Four ultrasonic transducers, 16 mm across and 12 long with 4 mm pins, look forward through the 3 mm plastic skin of a robot's base, and one part has to hold them and give them a neat dark surround. The skin's outside is an upright arc of 124 mm radius; seen from its axis, two upright slots, 22.4 wide and 46.4 high with round ends and a waist 19.5 wide, both cut straight forward, lie 11.25° to each side of straight ahead, and holes for 2.2 mm screws lie at 0° and 22.5° to each side, level with the slots' middle. Each slot shows two transducers 24 mm apart, the upper aimed 10° up and the lower 10° down; behind the skin the room is free to 80 mm from the axis, under a deck that begins just over 23 mm above the slots' middle, and 100 parts a year are enough.

Four seats with four different aims would need a mould with slides. Printed in nylon powder they cost nothing extra, and PA12 takes self-tapping screws.

Two bezels, 22 × 46 mm, stand on a common plate. Both are drawn straight forward, not radially, so the piece slides through both slots in one move. They end 0.6 mm proud of the skin and hide its cut edge.

The seats inside do follow the arc and the 10° aims. Each is 16.2 mm in diameter, which leaves 0.1 mm all round for adhesive and at least 2.5 mm of wall at the bezel's front. A 13 mm hole behind each lets the pins out. But the seats lean inward in the straight bezels, and in the last millimetre before each seat's floor the bezel's own wall towards the middle is only about 0.25 mm thick, too thin to print alone. The plate therefore reaches 14 mm back from the skin's outside and backs this wall; at 12 mm it would leave it bare.

A curved strap, 8 mm high and 8 deep, lies against the skin and reaches the three screws. Its 1.7 mm pilot holes take the threads, so only small screw heads show outside.

CAD program (build123d, mm):

```python
"""Middle sonar holder. The origin lies on the skin's outside, straight ahead and level with the slots' middle; z points forward and y up."""

import functools
import math
from build123d import *

WALL = 3
PAST = 14  # the formed bodies run this far past their trimmed rims
DECK_Z = 325
DECK_FALL = 2.5
WAIST_TOP = 372
FLANK_DRAFT = 4
BIB = [(120, 178, 219, 2.2), (160, 170, 205, 2.3), (205, 160, 173.5, 2.7), (248, 149, 145.5, 3), (290, 137.5, 126, 3.15), (334, 126, 110, 3.3)]
ARC_R, ARC_Y = 124, -38  # the upright arc that carries the sonars
WAIST = (92, 26, 56, 12)  # half width, depth of the flank, depth, corner radius
BOND = 0.1
SONAR_Z = 292
SONAR_STEP, SONAR_PITCH, SONAR_AIM = 22.5, 24, 10  # degrees between pairs, mm within a pair, degrees up and down
BEZEL_W = 22
BEZEL_H = 46
BEZEL_WAIST_R = 40
BEZEL_DEPTH = 15
TRANSDUCER_D, TRANSDUCER_L = 16, 12
PILOT = {2.2: 1.7, 2.9: 2.3}
UP, DOWN = (Align.CENTER, Align.CENTER, Align.MIN), (Align.CENTER, Align.CENTER, Align.MAX)
Z = Vector(0, 0, 1)
SIDES = (1, -1)


def tan(degrees):
    return math.tan(math.radians(degrees))


def at(origin, axis, x_dir=None):
    return Plane(origin, x_dir=x_dir, z_dir=axis).location


def spot(body, origin, way):
    """The place where a line from inside leaves a skin: z points out and x is level."""
    hits = [hit for face in body.faces() for hit in face.find_intersection_points(Axis(origin, way))]
    point, normal = max(hits, key=lambda hit: hit[0].dot(way))
    normal = normal if normal.dot(way) > 0 else -normal
    return at(point, normal, Z.cross(normal))


def curve(points):
    return Edge.make_spline(points, parameters=list(range(len(points))))


def off_rim(edges):
    """The edges that do not lie in the plane where a formed body ends."""
    return ShapeList(e for e in edges if abs(abs(e.center().Y) - PAST) > 1 or e.bounding_box().size.Y > 1)


def bow(z, half, flank, depth, corner, count=32):
    """Points of a section with two flanks and a bowed front."""
    shoulder, rear = half - flank * tan(FLANK_DRAFT), half + PAST * tan(FLANK_DRAFT)
    with BuildSketch() as section:
        with BuildLine():
            Polyline((-shoulder, -flank), (-rear, PAST), (rear, PAST), (shoulder, -flank))
            ThreePointArc((shoulder, -flank), (0, -depth), (-shoulder, -flank))
        make_face()
        fillet(section.vertices().filter_by(lambda v: v.Y < 0), corner)
    line = Wire(off_rim(section.edges()))
    points = [line @ (k / count) + Z * z for k in range(count + 1)]
    return points if points[0].X < 0 else points[::-1]


def shield(z, half, depth, fullness, count=16):
    """Points of a section of the bib: half a superellipse that narrows forward, for draft."""
    points = []
    for k in range(count + 1):
        c, s = polar(1, 180 - 180 * k / count)
        reach = (abs(c) ** fullness + abs(s) ** fullness) ** (-1 / fullness)
        points.append(Vector((half + 1) * reach * c * (1 - 0.055 * reach * s), PAST - (depth + PAST) * reach * s, z))
    return points


def lofted(sections, inset):
    """A solid through level sections, closed behind the rim."""
    wires = []
    for k, points in enumerate(sections):
        below, above = sections[max(k - 1, 0)], sections[min(k + 1, len(sections) - 1)]
        moved = []
        for i, point in enumerate(points):
            along = points[min(i + 1, len(points) - 1)] - points[max(i - 1, 0)]
            normal = along.cross(above[i] - below[i]).normalized()
            level = Vector(normal.X, normal.Y * (0 < i < len(points) - 1), 0)
            moved.append(point - level * (inset / level.dot(normal)))
        wires.append(Wire([curve(moved), Edge.make_line(moved[-1], moved[0])]))
    return Solid.make_loft(wires)


@functools.cache
def bib_body(inset):
    """The bib with its sonar arc, the deck and the waist."""
    with BuildPart() as bib:
        add(lofted([shield(*row) for row in BIB], inset))
        with BuildSketch(Plane.XY.offset(190)):
            with Locations((0, ARC_Y)):
                Circle(ARC_R - inset)
                Rectangle(300, 150, align=(Align.CENTER, Align.MAX), mode=Mode.INTERSECT)
        extrude(amount=140)
        split(bisect_by=Plane((0, 0, DECK_Z), z_dir=(0, -tan(DECK_FALL), 1)).offset(-inset), keep=Keep.BOTTOM)
        fillet(off_rim(bib.faces().sort_by(Axis.Z)[-1].edges()), 5 - inset)
        deck, waist = bib.part, lofted([bow(z, *WAIST) for z in (DECK_Z - 20, WAIST_TOP + PAST)], inset)
        add(waist)
        fillet(off_rim(new_edges(deck, waist, combined=bib.part)), 3 + inset)
    return bib.part


def arc_place(turn):
    """A place on the sonar arc, so many degrees from the front."""
    out = Vector(*polar(1, turn - 90))
    return at(Vector(0, ARC_Y, SONAR_Z) + out * ARC_R, out, Z.cross(out))


HOLDERS = [arc_place(2 * SONAR_STEP * k) for k in (-1, 0, 1)]
PAIRS = [HOLDERS[1].inverse() * arc_place(side * SONAR_STEP / 2) for side in SIDES]  # in a holder
ARC_SCREWS = [spot(bib_body(0), (0, ARC_Y, SONAR_Z), Plane(arc_place(SONAR_STEP * k)).z_dir) for k in range(-3, 4)]  # on each side of each pair
AIMS = [Pos(0, side * SONAR_PITCH / 2, -0.8) * Rot(-side * SONAR_AIM, 0, 0) for side in SIDES]  # in a pair


def bezel_outline(places=(Location(),), grow=0):
    """Two round ends with a slight waist between them."""
    end, hollow, rise = BEZEL_W / 2 + grow, BEZEL_WAIST_R - grow, (BEZEL_H - BEZEL_W) / 2
    blend = math.asin(rise / (end + hollow))
    x, y = end * math.cos(blend), rise - end * math.sin(blend)
    with BuildSketch() as bezel:
        with BuildLine():
            for side in SIDES:
                ThreePointArc((side * x, side * y), (0, side * (rise + end)), (-side * x, side * y))
                RadiusArc((side * x, -side * y), (side * x, side * y), hollow)
        make_face()
    with BuildSketch() as outline:
        with Locations(*[(place.position.X, 0) for place in places]):
            add(bezel.sketch)
    return outline.sketch


def transducer_seats(pairs):
    """The rooms for the transducers and for their pins, to be subtracted."""
    with BuildPart() as seat:
        with Locations((0, 0, -TRANSDUCER_L)):
            Cylinder(TRANSDUCER_D / 2 + BOND, 2 * TRANSDUCER_L, align=UP)
            Cylinder(6.5, 8, align=DOWN)
    return [pair * aim * seat.part for pair in pairs for aim in AIMS]


place = HOLDERS[1]
screws = ARC_SCREWS[2:5]

axis, local = Location((0, 0, -ARC_R), (90, 0, 0)), place.inverse()
ends = [(local * screw).position.X for screw in (screws[0], screws[-1])]
with BuildPart() as holder:
    extrude(Pos(0, 0, -BEZEL_DEPTH - 3) * bezel_outline(PAIRS), amount=BEZEL_DEPTH + 5)
    with Locations(axis):
        Cylinder(ARC_R + 0.6, 60, rotation=(0, 0, -90), mode=Mode.INTERSECT)
    with BuildPart():
        with Locations((sum(ends) / 2, 0, 0)):
            Box(ends[1] - ends[0] + 5, 8, 30, align=DOWN)
        with Locations(axis):
            Cylinder(ARC_R - WALL - 8, 60, rotation=(0, 0, -90), mode=Mode.SUBTRACT)
        Box(2 * PAIRS[0].position.X, BEZEL_H - 16, 14, align=DOWN)  # backs the bezels' thin walls beside the seats' floors
        add(local * bib_body(WALL), mode=Mode.INTERSECT)
    add(transducer_seats(PAIRS), mode=Mode.SUBTRACT)
    with Locations(*[local * screw for screw in screws]):
        Cylinder(PILOT[2.2] / 2, 40, mode=Mode.SUBTRACT)

result = holder.part
```
